An oven rack slides on one of these at each side, at up to 260 °C. Measured from the oven's side wall and from the front support, two vertical 5 mm wires stand with their axes 2.5 mm off the wall and 336 mm apart, and the rung is joined to their facing sides. The rack's 7 mm side wire runs 10 mm off the wall, with a 6 mm stop bar beneath it that must travel freely along the rung and meet it squarely at each end. With the rack pulled out and a roast in its middle, the rung takes 100 N down at its front end and 47 N upward 109 mm behind it; 30,000 a year.

The stop bar has to run between rung and wall, yet hit something at each end. A flat U does both: a long wire 22 mm off the wall, and two stubs that turn back to it. The bar's inner face is 13 mm off the wall and the long wire's outer face 19 mm, which leaves 6 mm between them.

The stubs are 325 mm apart on their axes, so they touch the upright wires and can be resistance-welded there. A bend radius of 9 mm leaves the last 13 mm of each stub straight, exactly where the stop bar strikes.

I use 6 mm bright drawn S355 wire. The upward load bends it by 47 × 109 × 216/325 = 3.4 Nm, or 160 MPa. In 5 mm wire that would be 277 MPa, too much for hot steel. It is chromed after welding.

CAD program (CadQuery, mm):

```python
"""Ladder rung, as it lies on the oven's right. The origin is on the long wire's axis, in line with the rear stub;
the side wall is at x = 22 and the front stub at y = -325. For the left it is turned half round about z."""

import cadquery as cq

T = 1  # the oven's sheet
MOUTH_HALF = 391
OVEN_HALF = MOUTH_HALF + T
RUNG_D = 6
RUNG_R = 9
RUNG_X = 370
RUNG_Y = (95, 420)

reach = OVEN_HALF - RUNG_X
y_end = RUNG_Y[0] - RUNG_Y[1]

path = (
    cq.Workplane("XY")
    .moveTo(reach, y_end)
    .lineTo(RUNG_R, y_end)
    .tangentArcPoint((0, y_end + RUNG_R), relative=False)
    .lineTo(0, -RUNG_R)
    .tangentArcPoint((RUNG_R, 0), relative=False)
    .lineTo(reach, 0)
)

result = (
    cq.Workplane("ZY", origin=(reach, y_end, 0))
    .circle(RUNG_D / 2)
    .sweep(path)
)
```
